- Four of these stand round a motor's core and keep the bolt clamp off the moulded resin about them. They also earth the core and lead its heat to the front flange.
- Datum: shaft axis; the core's front face lies 14 mm behind the flange.
- Flange and rear bracket: flat faces 82.5 mm apart.
- Bolt: M4, running the full length at (20.9, 34.7).
- Core: 72 mm outside, 55 mm long, built of sheets. It has a dovetail groove at 60° with its root at 34.6 mm radius, 4 mm wide there, and flanks at 20°.
- Past the core's ends: insulators, 69 mm outside, and at the rear a wiring board with a flat 34.2 mm from the axis in line with the groove.
- Resin outside: flat top 40 mm above the axis, side about 25.6 mm from the centre plane. Some resin must cover the piece.
- Load: 2 kN clamp, up to 3.2 kN at 90 °C.
- Needed: 200,000 a year.

Clamp, earth and heat all run lengthwise, so one constant section serves all three. 6063-T6 is extruded, cold-drawn to size, sawn, and faced to 82.5 mm.

The section fills the corner between core and resin skin, out to 24 mm sideways and 38 mm up. That leaves at least 1.3 mm of resin. Its area is about 77 mm², so 3.2 kN gives 42 MPa. Over the 14 mm from core to flange each sleeve passes 200 × 0.000077 / 0.014 = 1.1 W/K.

The bolt hole is 4.3 mm. It leaves 1.0 mm of wall at the thinnest place, toward the side.

The dovetail's root and the curved seat are drawn 0.04 mm tight, and the dovetail's flanks 0.02 to 0.03 mm, so that every sheet of the core touches metal. An as-extruded profile varies too much for that, so the die-drawing pass holds the dovetail's faces to ±0.02 mm.

CAD program (CadQuery, mm):

```python
"""Tie sleeve. Takes the tie bolt's clamp off the resin, earths core and flange, and leads the core's heat to the flange. Drawn about the bolt."""

import math
import cadquery as cq

TIE_PCD, TIE_ANGLE = 81, 59
BODY_L = 82.5
TIE_HOLE, TIE_SLEEVE_CORNER, TIE_SLEEVE_SPAN, TIE_SLEEVE_R = 4.3, (24, 38), (51, 73), 1.5
KEY_ROOT, KEY_W, KEY_ANGLE, KEY_TIGHT = 34.6, 4, 20, 0.08  # the dovetail, which is 0.04 tight at its root and 0.02 to 0.03 on its flanks
CORE_D = 72
KEYS = [60, 120, 240, 300]


def polar(radius, angle):
    return radius * math.cos(math.radians(angle)), radius * math.sin(math.radians(angle))


def turned(point, angle):
    c, s = polar(1, angle)
    return point[0] * c - point[1] * s, point[0] * s + point[1] * c


def four(x, y):
    return [(x, y), (-x, y), (-x, -y), (x, -y)]


def rise(length, angle):
    return length * math.tan(math.radians(angle))


TIES = four(*polar(TIE_PCD / 2, TIE_ANGLE))


def key_corners(angle, tight=0.0):
    """The dovetail behind a tooth, from its root to a little outside the core."""
    root, depth = (KEY_W + tight) / 2, CORE_D / 2 + 0.5 - KEY_ROOT
    neck = root - rise(depth, KEY_ANGLE)
    return [turned(p, angle) for p in ((KEY_ROOT - tight / 2, root), (KEY_ROOT - tight / 2, -root), (KEY_ROOT + depth, -neck), (KEY_ROOT + depth, neck))]


def tie_sleeve():
    """The upper right sleeve about the motor's axis: it lies on the core's back and closes round the tie bolt."""
    (right, top), (low, high) = TIE_SLEEVE_CORNER, TIE_SLEEVE_SPAN
    base = cq.Workplane("XY", origin=(0, 0, -BODY_L / 2))
    core = base.circle((CORE_D - KEY_TIGHT) / 2).extrude(BODY_L)
    key = base.polyline(key_corners(KEYS[0], KEY_TIGHT)).close().extrude(BODY_L)
    bolt = base.pushPoints(TIES[:1]).circle(TIE_HOLE / 2).extrude(BODY_L)
    return (
        base.polyline([(0, 0), (right, rise(right, low)), (right, top), (rise(top, 90 - high), top)])
        .close()
        .extrude(BODY_L)
        .edges("|Z and (not <Y)")
        .fillet(TIE_SLEEVE_R)
        .cut(core)
        .union(key)
        .cut(bolt)
    )


result = tie_sleeve().translate((-TIES[0][0], -TIES[0][1], 0))
```
